- Couples a crank to the handle's cam while a thermal cycler's lid swings, and lets go just before the lid lands so that the handle can be pushed down.
- Datum: cam axis; angles as engaged, rising the way the handle folds down.
- Crank pin: 4.9 mm, at radius 22, 58°.
- Cam, in the same plane, 3 mm thick: rim at radius 16; a notch whose driven wall runs from radius 13.8 at 21° out to the rim, and whose other wall runs from radius 13.8 at 31° to the rim at 39°. A radial face at 70° is to be pushed by the catch's pivot end when the lid opens.
- Spring: 2.8 mm outside, 1.5 N, presses inward along the 31° radius from a seat at radius 25.5; 6 mm long.
- Release: a 7 mm screw head bears 13 mm from the pin, on a line at 47° from it, and turns the catch 13.5° outward.
- Room: 4.4 mm between lid frame and crank.
- Load: 300 N at the notch, with 40 N on the grip and the lid blocked.
- 4,000 a year.

The catch is a small strut between pin and notch, in the plane of the cam, so it is cut by laser from 3 mm sheet like a flat cam.

Its nose enters the notch by 2 mm, which puts 300 N / (2 x 3 mm) = 50 MPa on an edge that slides in and out at every use. The arm must bow outward to clear the cam's rim, so the load line passes 1.5 mm from the middle of its 2.8 mm neck. Compression and bending add up to about 150 MPa there. Hardened 420 stainless carries both; acetal would yield.

The nose's face is square to the line toward the pin within about a degree, so the load hardly tries to turn the catch out. Turned 13.5°, the nose clears the rim by about 0.6 mm.

A 9 mm boss round the pin meets the cam's radial face with 0.1 mm of play. The tail is 3 mm wide and reaches past the screw's contact point. A shallow recess locates the spring.

CAD program (CadQuery, mm):

```python
"""Catch."""

from math import cos, radians, sin
import cadquery as cq

CATCH_PIN_D = 5
TAIL_W = 3
CAM_T = 3
CATCH_R = 22
CATCH_ANGLE = 58
CATCH_TAIL = 13
TAIL_ANGLE = 47
CATCH_SPRING_ANGLE = 31


def polar(r, angle, about=(0, 0)):
    return about[0] + r * cos(radians(angle)), about[1] + r * sin(radians(angle))


CATCH_PIVOT = polar(CATCH_R, CATCH_ANGLE)

spring_seat = (
    cq.Workplane("XY")
    .box(6, 3, CAM_T, centered=(False, True, False))
    .translate((19.5, 0, 0))
    .rotate((0, 0, 0), (0, 0, 1), CATCH_SPRING_ANGLE)
)

tail_length = CATCH_TAIL + 0.8
tail = (
    cq.Workplane("XY")
    .pushPoints([polar(tail_length / 2, TAIL_ANGLE, CATCH_PIVOT)])
    .slot2D(tail_length + TAIL_W, TAIL_W, TAIL_ANGLE)
    .extrude(CAM_T)
)

pivot = cq.Workplane("XY").pushPoints([CATCH_PIVOT])

catch = (
    cq.Workplane("XY")
    .polyline([polar(14, 21.5), polar(18.5, 18.5), polar(20.6, 22), polar(20.8, 39), polar(25.5, 54), polar(18.5, 55), polar(17.4, 41), polar(14, 30)])
    .close()
    .extrude(CAM_T)
    .union(tail)
    .union(pivot.circle(CATCH_PIN_D / 2 + 2).extrude(CAM_T))
    .cut(pivot.circle(CATCH_PIN_D / 2).extrude(CAM_T))
    .cut(spring_seat)
)

result = catch
```
